- Ends the five-tube hose of a therapy glove. The user plugs it in and frees it with one hand.
- Datum: middle of the socket's face, z into the socket.
- Five ports in a row, 8 apart, 6.4 wide at the floor and 8 deep, opening by 0.5 degrees a side, with wider mouths. Sealing is by O-rings 4 x 1.5.
- Two slots for latching run through the socket, 10 deep, from x 21 to 24.8 on either side; the left is 5.2 high, the right 6.6. They narrow by 0.1 a side toward the back.
- Behind the right slot, at x 23.5, a switch must sense the plug: it trips at z 12.5 and bottoms at 13.8.
- Five PVC tubes, 5 x 3, arrive from behind.
- Air at 1.5 bar pushes the plug out with 25 N. It must not fit reversed.
- 20,000 a year.

Nipples, latches and hose barbs in one piece leave nothing to come apart, so I mould it in PC-ABS, parted along the nipples, with a slide at each end.

The nipples are 6.1 across and 7.6 long. Each has a groove of 4 diameter and 2.1 width, centred at z 4.8, which squeezes its O-ring by about 18%.

The latch arms are 2.2 thick and rooted far back, at z −17. A swing of 2.2 degrees moves the catch, 27 away, by 1.05; it overlaps the socket's back by 0.7. The catch faces are square, so the 25 N can't cam them open. The right arm's tip ends at z 13.2, between the switch's trip point and its stop.

Inside the slots the tongues are 4.6 and 6 wide. The wide one can't pass the 5.2 slot, which keys the plug. Behind the face a ribbed shroud, 42 x 12 x 20, covers five 3.8 barbs, onto which the tubes are bonded. A tube swells to 5.6 on its barb and so needs 2.8 from the axis. The end walls of a shroud 41.4 long would stand only 2.6 to 2.7 from the axes of the outer two and squash those tubes by up to 0.2; at 42 long they stand 2.9 to 3 away. Beside the shroud the latch arms have 1.4 to swing in, and use 0.7.

The part in CadQuery (millimetres):

```python
"""Air plug. Five nipples with O-ring grooves, a ribbed shroud over the hose barbs, and two latches that a pinch frees."""

import math
import cadquery as cq

BARB_D, BARB_BORE, BARB_L = 3.8, 2, 7
DRAFT = 1
PORT_PITCH = 8
PORTS = [(k - 2) * PORT_PITCH for k in range(5)]
NIPPLE_D = 6.1
NIPPLE_L = 7.6
SEAL_ID = 4
SEAL_GROOVE = 2.1
SEAL_AT = 4.8
SOCKET = (55, 11, 10)
LATCH_X, LATCH_T, LATCH_H, LATCH_BARB = 23.5, 2.2, (4.6, 6), 0.8  # the unequal tongues key the plug
LATCH_W = 9  # outside the socket both arms are this wide, so that a pinch of about 7 N at z -4.5 frees them
LATCH_PLAY, LATCH_NOSE, LATCH_LEAD = 0.3, 2.9, 0.8  # latch tips and slot mouths are both chamfered
LATCH_TIP = SOCKET[2] + LATCH_PLAY + LATCH_NOSE
PLUG, PLUG_WALL, PLUG_WEB, PLUG_RIB, PLUG_RIBS = (42, 12, 20), 1.8, 2.5, 1.4, (-4, -7, -10, -13, -16)  # long enough for the outer tubes to swell to 5.6 on their barbs


def post(d, z0, z1, draft=0.6):
    """A round boss, or the pin that cores one: d across at z1, widening toward its root at z0."""
    root = d / 2 + abs(z1 - z0) * math.tan(math.radians(draft))
    return (
        cq.Workplane("XZ")
        .polyline([(0, z0), (root, z0), (d / 2, z1), (0, z1)])
        .close()
        .revolve(360, (0, 0, 0), (0, 1, 0))
    )


def slab(length, width, r, z0, z1, draft):
    """A rounded block that narrows from z0 to z1."""
    less = abs(z1 - z0) * math.tan(math.radians(draft))
    root = cq.Sketch().rect(length, width).vertices().fillet(r)
    tip = cq.Sketch().rect(length - 2 * less, width - 2 * less).vertices().fillet(r - less)
    return (
        cq.Workplane("XY")
        .placeSketch(root.moved(cq.Location((0, 0, z0))), tip.moved(cq.Location((0, 0, z1))))
        .loft(ruled=True)
    )


def barb(d, length):
    """A plain hose spigot on z = 0, larger than the tube's bore, with a lead-in"""
    return (
        cq.Workplane("XZ")
        .polyline([(0, 0), (d / 2 + 0.08, 0), (d / 2, length - 0.6), (d / 2 - 0.25, length), (0, length)])
        .close()
        .revolve(360, (0, 0, 0), (0, 1, 0))
    )


length, high, deep = PLUG
shroud = slab(length, high, 3.4, 0, -deep, 0.6)
room = slab(length - 2 * PLUG_WALL - 0.2, high - 2 * PLUG_WALL - 0.2, 1.6, -deep, -PLUG_WEB, 0.6)
ribs = [slab(length - 0.6, high + 0.6, 3.4, z, z - PLUG_RIB, 8) for z in PLUG_RIBS]
spigot = barb(BARB_D, BARB_L).rotate((0, 0, 0), (1, 0, 0), 180).translate((0, 0, -PLUG_WEB))
bore = post(BARB_BORE - 0.1, NIPPLE_L, 0, 0.5).union(post(BARB_BORE - 0.1, -PLUG_WEB - BARB_L, 0, 0.5))
inner, outer, catch, proud = LATCH_X - LATCH_T / 2, LATCH_X + LATCH_T / 2, SOCKET[2] + LATCH_PLAY, LATCH_X + LATCH_T / 2 + LATCH_BARB
latch = [(length / 2 - 1, -deep), (proud, -deep), (proud, 3 - deep), (outer, 6 - deep), (outer, -8), (proud, -7), (proud, -2), (outer, -1),
         (outer, catch), (proud, catch), (proud, catch + 0.6), (outer - 0.3, LATCH_TIP), (inner, LATCH_TIP), (inner, 3 - deep), (length / 2 - 1, 3 - deep)]

r, lo, hi = NIPPLE_D / 2, SEAL_AT - SEAL_GROOVE / 2, SEAL_AT + SEAL_GROOVE / 2
nipple = (
    cq.Workplane("XZ")
    .polyline([(0, -1), (r, -1), (r, lo), (SEAL_ID / 2, lo), (SEAL_ID / 2, hi), (r, hi), (r, NIPPLE_L - 0.5), (r - 0.4, NIPPLE_L), (0, NIPPLE_L)])
    .close()
    .revolve(360, (0, 0, 0), (0, 1, 0))
)

plug = shroud
for rib in ribs:
    plug = plug.union(rib)
plug = plug.cut(room)

# the top falls away by DRAFT to both sides
fall = high * math.tan(math.radians(DRAFT))
envelope = (
    cq.Workplane("YZ")
    .polyline([(0, 0), (high, -fall), (high, -2 * deep), (-high, -2 * deep), (-high, -fall)])
    .close()
    .extrude(length, both=True)
)
plug = plug.intersect(envelope)

for x in PORTS:
    plug = plug.union(spigot.translate((x, 0, 0))).union(nipple.translate((x, 0, 0)))

for side, h in zip((-1, 1), LATCH_H):
    arm = (
        cq.Workplane("XZ")
        .polyline([(side * x, z) for x, z in latch])
        .close()
        .extrude(LATCH_W / 2, both=True, taper=0.6)
    )
    plug = plug.union(arm)
    for y in (-1, 1):
        relief = (
            cq.Workplane("YZ", origin=(side * (inner - 0.5), 0, 0))
            .polyline([(y * v, z) for v, z in [(h / 2 - LATCH_LEAD, LATCH_TIP), (h / 2, LATCH_TIP - 2 * LATCH_LEAD), (h / 2, -1), (LATCH_W / 2, -2), (LATCH_W / 2, LATCH_TIP)]])
            .close()
            .extrude(side * 2 * LATCH_T)
        )
        plug = plug.cut(relief)

for x in PORTS:
    plug = plug.cut(bore.translate((x, 0, 0)))

result = plug
```
